Frame wall of a 30 kg spraying helicopter; two stand 64 mm apart. Rotor lift, up to 290 N a plate in a pull-up, enters at the lower bearing block. Wet, dirty use; 200 a year. Datum: mast x=0, ground z=0 (mm, x; z).

- M3: bearing blocks ±14,−106.5; 333.5,461.5. Bulkhead −106.5; 342.5,392.5,417.5,452.5. Guide 74; 466,477. Idlers −129,−115; 393.5. Boom mounts −162,−232; 410,421. Electronics 165,225; 345,379 and 177,213; 391. Servos 31,41,−59,−49; 417.15,466.65, cases 20×40.4 centred 36,−54; 441.9.
- M4: legs −182,−146,158,194; 302. Motor 87.5,131.5; 378, adjustable. Spacers 250.5,439.5; 290 and 152; 408. Brace −313; 330. Sprayer −297,−283; 310. Pump −248,−216; 312. Canopy 232; 320 and −194; 416.
- Deck tabs 20×1.9: −110,6,122; 299.95 and 266,345,424; 280.95.
- Passing through: gear Ø202, z 343–365; belt x −57 to 37, z 399–411.
- Key access: 60; 452 and −162,−232; 381.6.

Nearly everything in the frame bolts to this wall, so hole position matters most. One laser cut gives the outline, all holes and all slots in a single setting. With no countersinks or bends, the same plate serves left and right.

I use 1.9 mm 6061-T6. The lift of 290 N acts at the mast, so the lower block's two M3 screws at ±14 carry nearly all of it and the one at −106.5 almost none. That gives 290 / (2 × 3 × 1.9) = 25 MPa of bearing stress, under a tenth of the alloy's yield of about 275 MPa.

The motor's holes are slots with 1.5 mm of travel along x, which set the gear mesh. The gear reaches 95.7 mm fore and aft at the plate's inner face, so its slot runs to ±99 mm. The belt's slot runs from −62 to 42. Servo windows are 0.5 mm larger than the cases, and tab slots 0.3 mm larger than the tabs. Three 8 mm holes let a key through.

All servo holes, both servo windows and the front key's hole stand 4 mm above the brief's heights: the holes at 421.15 and 470.65, the windows' centres at 445.9 and the key's hole at 456. At the brief's heights the servos' lower holes would break 1.55 mm into the belt's slot, so their screws would sit in open notches and could slip down. The slot must stay that high, since the drive pulley goes in 4.5 mm above its running place. The 4 mm leave 2.45 mm of metal between holes and slot, and 2.65 mm between the upper holes and the plate's top edge. I ask the lead engineer to enter these heights in the brief, and the linkage's designer to set the three servo rods 4 mm shorter, on 20 mm threaded rods; the present 25 mm ones would leave only about 0.5 mm for shortening them further.

Nine windows with 6 mm corners take out metal between the screw groups. The lower edge drops at the front to hold the battery's deck.

CAD program (CadQuery, mm):

```python
"""Side plate, drawn flat: the program's y is the height z above the ground, and its z is the plate's thickness."""

import math
import cadquery as cq

BOOM_Z = 405
SHEET = 1.9
FRAME_Z = 296  # lower edge
PLATE_EDGE = [(-322, 318, 6), (-304, FRAME_Z, 8), (212, FRAME_Z, 12), (236, 266, 8), (440, 266, 6), (448, 280, 6), (448, 298, 6), (266, 312, 16), (248, 394, 10), (170, 416, 20),
              (100, 484, 10), (58, 484, 8), (48, 475, 8), (-72, 475, 8), (-114, 469, 6), (-116, 426, 8), (-241, 426, 5), (-241, 386, 8), (-256, 382, 10), (-286, 346, 14), (-322, 340, 6)]
PLATE_WINDOWS = [[(-232, 328), (-196, 328), (-232, 374)], [(-176, 326), (-124, 326), (-124, 372), (-212, 372)], [(-94, 310), (-28, 310), (-28, 326), (-94, 326)],
                 [(28, 310), (140, 310), (140, 326), (28, 326)], [(84, 394), (140, 394), (140, 424), (104, 458), (84, 452)], [(-28, 428), (12, 428), (12, 450), (-28, 450)],
                 [(174, 338), (216, 338), (216, 384), (174, 384)], [(-76, 378), (-20, 378), (-20, 390.5), (-76, 390.5)], [(-2, 378), (52, 378), (52, 390.5), (-2, 390.5)]]
WINDOW_R = 6
GEAR_SLOT, BELT_SLOT = (-99, 99, 340, 371), (-62, 42, 397, 417)  # x and z, from and to
TAB_L, TAB_PLAY = 20, 0.3
BOTTOM_Z = 299
BOTTOM_TABS = (-110, 6, 122)
TRAY_Z = 280
TRAY_TABS = (266, 345, 424)
BATTERY = (180, 58, 118)
BATTERY_X = 345
SPACER_D, STOP_Z, STOP_PLAY = 7.938, 290, 0.5
SPACERS = [*[(BATTERY_X + end * ((BATTERY[0] + SPACER_D) / 2 + STOP_PLAY), STOP_Z) for end in (1, -1)], (152, 408)]  # the first two stop the battery at its ends
BLOCK_H = 11
BLOCK_SCREWS = 14
LOWER_BLOCK_Z, UPPER_BLOCK_Z = 328, 456
BULKHEAD_X = -110
BULKHEAD_T = 7
BULKHEAD_BARS = (LOWER_BLOCK_Z + BLOCK_H, 389, 414, UPPER_BLOCK_Z - BULKHEAD_T)  # lower edges of its cross bars; the belt runs between the middle two
LEG_BLOCK_H = 12
LEG_BLOCK_SCREWS = 18
MOUNT_X = (-162, -232)
MOUNT_SCREWS = (5, 16)
EAR_SCREW = 4.5
MODULE = 1.5
GEAR_TEETH = 133
PINION_TEETH = 13
MOTOR_X = MODULE * (GEAR_TEETH + PINION_TEETH) / 2
MOTOR_MOUNT_Z = 373
MOTOR_MOUNT_H = 10
MOTOR_MOUNT_SCREWS = 22
IDLER_X = -122
IDLER_H = 13
BRIDGE_H = 10
BRIDGE_SCREWS = 7
SWASH_R = 60
GUIDE_X = 70
GUIDE_T = 8
GUIDE_SCREWS = (466, 477)
SERVO_L = 40.4
SERVO_W = 20
SERVO_HOLES = (49.5, 10)
SERVO_AXIS = 10.1
SERVO_HORN = 24
SERVO_Z = 456  # keeps 2.45 of metal between the servos' lower holes and the belt's slot
SERVO_MID = SERVO_AXIS - SERVO_L / 2
SERVO_ENDS = [SERVO_MID + side * SERVO_HOLES[0] / 2 for side in (1, -1)]
FRONT_SERVO_X, SIDE_SERVO_X = SWASH_R - SERVO_HORN, -SWASH_R / 2 - SERVO_HORN
BOOM_D = 31.75
CLAMP_WALL = 3
BRACE_FOOT = (-313, 330)
LEG_X = (-164, 176)
PUMP_X = -232
PUMP_SCREWS = (16, 312)
SPRAY_X = -290
SPRAY_Z = 284
SPRAY_HANGER_SCREWS = (7, 26)
CANOPY_POSTS = {"Front post": (232, 320, 69), "Rear post": (-194, 416, 39)}  # x, z, length
UNIT_AT = (195, 362)
UNIT_SCREWS = (30, 17)
CONTACTOR_AT = (195, 377)
CONTACTOR_HOLES = [(-18, 14), (18, 14)]
CLEAR = {2: 2.4, 2.5: 2.9, 3: 3.4, 4: 4.5, 5: 5.5, 6: 6.6}
SIDES = (1, -1)


def outline(sketch, corners):
    """Adds to the sketch a closed wire through corners (x, y, radius)."""
    points = [cq.Vector(x, y) for x, y, _ in corners]
    for k, (_, _, r) in enumerate(corners):
        p = points[k]
        back, on = (points[k - 1] - p).normalized(), (points[(k + 1) % len(points)] - p).normalized()
        half = back.getAngle(on) / 2
        start, end = p + back * (r / math.tan(half)), p + on * (r / math.tan(half))
        middle = p + (back + on).normalized() * (r / math.sin(half) - r)
        sketch = sketch.lineTo(start.x, start.y) if k else sketch.moveTo(start.x, start.y)
        sketch = sketch.threePointArc(middle, end)
    return sketch.close()


BULKHEAD_MID = BULKHEAD_X + BULKHEAD_T / 2
BLOCK_SCREW_X = (BLOCK_SCREWS, -BLOCK_SCREWS, BULKHEAD_MID)


def frame_screws():
    """(x, z, thread) of the screws that go through each side plate, by the piece that they hold."""
    return {
        "blocks": [(x, z + BLOCK_H / 2, 3) for z in (LOWER_BLOCK_Z, UPPER_BLOCK_Z) for x in BLOCK_SCREW_X],
        "bulkhead": [(BULKHEAD_MID, z + BULKHEAD_T / 2, 3) for z in BULKHEAD_BARS],
        "legs": [(x + side * LEG_BLOCK_SCREWS, FRAME_Z + LEG_BLOCK_H / 2, 4) for x in LEG_X for side in SIDES],
        "motor": [(MOTOR_X + side * MOTOR_MOUNT_SCREWS, MOTOR_MOUNT_Z + MOTOR_MOUNT_H / 2, 4) for side in SIDES],
        "guide": [(GUIDE_X + GUIDE_T / 2, z, 3) for z in GUIDE_SCREWS],
        "bridge": [(IDLER_X + side * BRIDGE_SCREWS, BOOM_Z - IDLER_H / 2 - BRIDGE_H / 2, 3) for side in SIDES],
        "mounts": [(x, BOOM_Z + z, 3) for x in MOUNT_X for z in MOUNT_SCREWS],
        "spacers": [(x, z, 4) for x, z in SPACERS],
    }


SPRAY_SCREWS = [(SPRAY_X + side * SPRAY_HANGER_SCREWS[0], SPRAY_Z + SPRAY_HANGER_SCREWS[1]) for side in SIDES]
PUMP_HANGER_SCREWS = [(PUMP_X + side * PUMP_SCREWS[0], PUMP_SCREWS[1]) for side in SIDES]
UNIT_HOLES = [(sx * UNIT_SCREWS[0], sz * UNIT_SCREWS[1]) for sx in SIDES for sz in SIDES]

holes = [spot for name, spots in frame_screws().items() if name != "motor" for spot in spots]
holes += [(x, z, 4) for x, z, *_ in (BRACE_FOOT, *SPRAY_SCREWS, *PUMP_HANGER_SCREWS, *CANOPY_POSTS.values())]
holes += [(x0 + x, z0 + z, 3) for (x0, z0), spots in ((UNIT_AT, UNIT_HOLES), (CONTACTOR_AT, CONTACTOR_HOLES)) for x, z in spots]
holes += [(x + side * SERVO_HOLES[1] / 2, SERVO_Z + end, 3) for x in (FRONT_SERVO_X, SIDE_SERVO_X) for side in SIDES for end in SERVO_ENDS]

plate = outline(cq.Workplane("XY"), PLATE_EDGE)
for window in PLATE_WINDOWS:
    plate = outline(plate, [(x, z, WINDOW_R) for x, z in window])
for x0, x1, z0, z1 in (GEAR_SLOT, BELT_SLOT):
    plate = outline(plate, [(x0, z0, 3), (x1, z0, 3), (x1, z1, 3), (x0, z1, 3)])
plate = (
    plate
    .pushPoints([(x, SERVO_Z + SERVO_MID) for x in (FRONT_SERVO_X, SIDE_SERVO_X)])
    .rect(SERVO_W + 0.5, SERVO_L + 0.5)
    .pushPoints([(x, z + SHEET / 2) for z, tabs in ((BOTTOM_Z, BOTTOM_TABS), (TRAY_Z, TRAY_TABS)) for x in tabs])
    .rect(TAB_L + TAB_PLAY, SHEET + TAB_PLAY)
    .pushPoints([(x, z) for x, z, _ in frame_screws()["motor"]])
    .slot2D(1.5 + CLEAR[4], CLEAR[4])  # sets the mesh
    .pushPoints([(SWASH_R, SERVO_Z), *[(x, BOOM_Z - BOOM_D / 2 - CLAMP_WALL - EAR_SCREW) for x in MOUNT_X]])
    .circle(4)  # ways for a key
)
for d in (3, 4):
    plate = plate.pushPoints([(x, z) for x, z, thread in holes if thread == d]).circle(CLEAR[d] / 2)

result = plate.extrude(SHEET)
```
